The wrist of an underwater manipulator needs a rear cover over its two motors.

- It closes an 82 mm square aluminium block. The block's rear face is the datum.
- The block has a 76 mm bore, 17 mm deep, and four M4 threads at ±34 mm in both directions from its axis.
- A 69 mm round plate fills the middle of that bore, flush with the datum.
- Two motors, each 22 mm across, reach 64 mm behind the datum. One is on the axis, the other 23.2 mm beside it.
- The inside is full of oil, 0.5 bar above the sea, down to 500 m.
- The arm folds close to its neighbours, so stay within the block's 82 mm square.
- The forearm's flat plate is bolted on one side of the block and runs on 44 mm behind the datum.
- The cover comes off for service. Five a year.

Oil inside balances the sea, so this is a cover and not a pressure vessel. At 0.5 bar the hoop stress in a 3 mm wall is only 0.05 × 35/3 = 0.6 MPa. The wall is there for knocks and for the seal groove.

I turn it in one piece from 6061-T6, closed at the rear, so there is only one joint to seal. The 70 mm bore clears the outer motor, which reaches 34.2 mm from the axis, by 0.8 mm. The floor lies 70 mm behind the datum, 6 mm beyond the motors.

A 12 mm spigot enters the block's bore round the plate and carries a 2 mm O-ring. About 1.4 mm of wall remains under its groove. The 5 mm flange is turned to 111 mm, then milled to an 81 mm square, which leaves corners for four M4 screws. The block's full 82 mm would have no play against the forearm's plate, and a slight oversize or a coat of paint would keep the can from going in. 81 mm gives 0.5 mm a side. The oil pushes with only about 230 N. The can is tumbled, anodised and painted, with the spigot and the flange's front face masked: the spigot has only 0.03 mm of play all round, less than a coat of paint.

The model, in build123d:

```python
"""Wrist can. The datum, the block's rear face, is z = -60; the can reaches back toward -z."""

from collections import namedtuple
from math import hypot
from build123d import *

Z = Vector(0, 0, 1)
O = Vector(0, 0, 0)
GROOVE_W, GROOVE_DEPTH = 2.65, 1.55  # radial seat of a 2 mm O-ring
WRIST_W = 82
WRIST_FLANGE_PLAY = 0.5  # on each side of the flange, to pass the forearm's plate
WRIST_L = 60
WRIST_CAN_D = 76
WRIST_CAN_BORE = 70
WRIST_CAN_Z = -139
WRIST_CORNER = 34
PITCH = {2: 0.4, 2.5: 0.45, 3: 0.5, 4: 0.7, 5: 0.8, 6: 1, 8: 1.25, 10: 1.5, 12: 1.75}
CLEAR = {2: 2.4, 3: 3.4, 4: 4.5, 5: 5.5, 6: 6.6, 8: 9}
Bore = namedtuple("Bore", "at along d depth size thread pitch sink counter ream", defaults=(0, 0, 0, 0, None, False))


def plain(at, along, d, depth, **more):
    """A drilled hole; depth is that of its full diameter."""
    return Bore(Vector(at), Vector(along).normalized(), d, depth, **more)


def tapped(at, along, size, thread, pitch=None):
    """A tapped hole, drilled three pitches deeper than its thread."""
    pitch = pitch or PITCH[size]
    return plain(at, along, round(size - pitch + 0.01, 1), thread + 3 * pitch, size=size, thread=thread, pitch=pitch)


def at(origin=O, z=Z, x=None):
    """A place: its origin, its z axis and, where it matters, its x axis."""
    return Location(Plane(Vector(origin), x_dir=x, z_dir=z))


def chamfered(points):
    """The corners of an outline; a third number chamfers that corner."""
    out = []
    for before, p, after in zip(points[-1:] + points[:-1], points, points[1:] + points[:1]):
        if len(p) == 2:
            out.append(p)
            continue
        for q in (before, after):
            share = p[2] / hypot(q[0] - p[0], q[1] - p[1])
            out.append((p[0] + (q[0] - p[0]) * share, p[1] + (q[1] - p[1]) * share))
    return out


def outline(points, plane=Plane.XY, radius=0):
    """A closed sketch through the points, with rounded corners if a radius is given."""
    points = chamfered(list(points))
    if sum(a[0] * b[1] - a[1] * b[0] for a, b in zip(points, points[1:] + points[:1])) < 0:
        points.reverse()
    with BuildSketch(plane) as sketch:
        Polygon(*points, align=None)
        if radius:
            fillet(sketch.vertices(), radius)
    return sketch.sketch


def turn(*points, mode=Mode.ADD):
    """Revolves a half section of (radius, z) about z."""
    revolve(outline(points, Plane.XZ), Axis.Z, mode=mode)


def groove(r, z, width=GROOVE_W, depth=GROOVE_DEPTH):
    """The corners of a groove about z in an outside of radius r, going up."""
    return [(r, z - width / 2), (r - depth, z - width / 2), (r - depth, z + width / 2), (r, z + width / 2)]


def drill(bores):
    """Cuts the holes, each with its drill point, thread, countersink and counterbore."""
    cutters = []
    for b in bores:
        side = [(b.d / 2, -b.depth), (0, -b.depth - 0.3 * b.d)]
        if b.size:
            side = [(b.size / 2, 0), (b.size / 2, -b.thread), (b.d / 2, -b.thread), *side]
        elif b.sink:
            side = [(b.sink / 2, 0), (b.d / 2, (b.d - b.sink) / 2), *side]
        elif b.counter:
            side = [(b.counter[0] / 2, 0), (b.counter[0] / 2, -b.counter[1]), (b.d / 2, -b.counter[1]), *side]
        else:
            side = [(b.d / 2, 0), *side]
        half = Face(Wire.make_polygon([(r, 0, z) for r, z in [(0, 0), *side]]))
        cutters.append(Solid.revolve(half, 360, Axis.Z).moved(at(b.at, -b.along)))
    add(cutters, mode=Mode.SUBTRACT)


def block(x0, x1, y0, y1, z0, z1, mode=Mode.ADD):
    add(Solid.make_box(x1 - x0, y1 - y0, z1 - z0, Plane((x0, y0, z0))), mode=mode)


WRIST_CAN_HOLES = [tapped((i * WRIST_CORNER, j * WRIST_CORNER, -WRIST_L), Z, 4, 9) for i in (-1, 1) for j in (-1, 1)]
WRIST_FLANGE_T, WRIST_FLANGE_D, WRIST_SEAL_Z, WRIST_CAN_FLOOR = 5, 111, -WRIST_L + 6, WRIST_CAN_Z + 9
WRIST_CAN_BORES = [plain(b.at - Z * WRIST_FLANGE_T, Z, CLEAR[4], WRIST_FLANGE_T + 1) for b in WRIST_CAN_HOLES]


def wrist_can_blank():
    r, rim, flange = WRIST_CAN_D / 2 - 0.03, -WRIST_L + 12, -WRIST_L - WRIST_FLANGE_T
    return [(0, WRIST_CAN_Z), (WRIST_CAN_D / 2, WRIST_CAN_Z, 3), (WRIST_CAN_D / 2, flange), (WRIST_FLANGE_D / 2, flange), (WRIST_FLANGE_D / 2, -WRIST_L), (r, -WRIST_L), *groove(r, WRIST_SEAL_Z),
            (r, rim, 0.6), (WRIST_CAN_BORE / 2, rim, 0.3), (WRIST_CAN_BORE / 2, WRIST_CAN_FLOOR), (0, WRIST_CAN_FLOOR)]


with BuildPart() as part:
    turn(*wrist_can_blank())
    half = WRIST_W / 2 - WRIST_FLANGE_PLAY
    block(-half, half, -half, half, WRIST_CAN_Z, 0, Mode.INTERSECT)
    drill(WRIST_CAN_BORES)

result = part.part
```
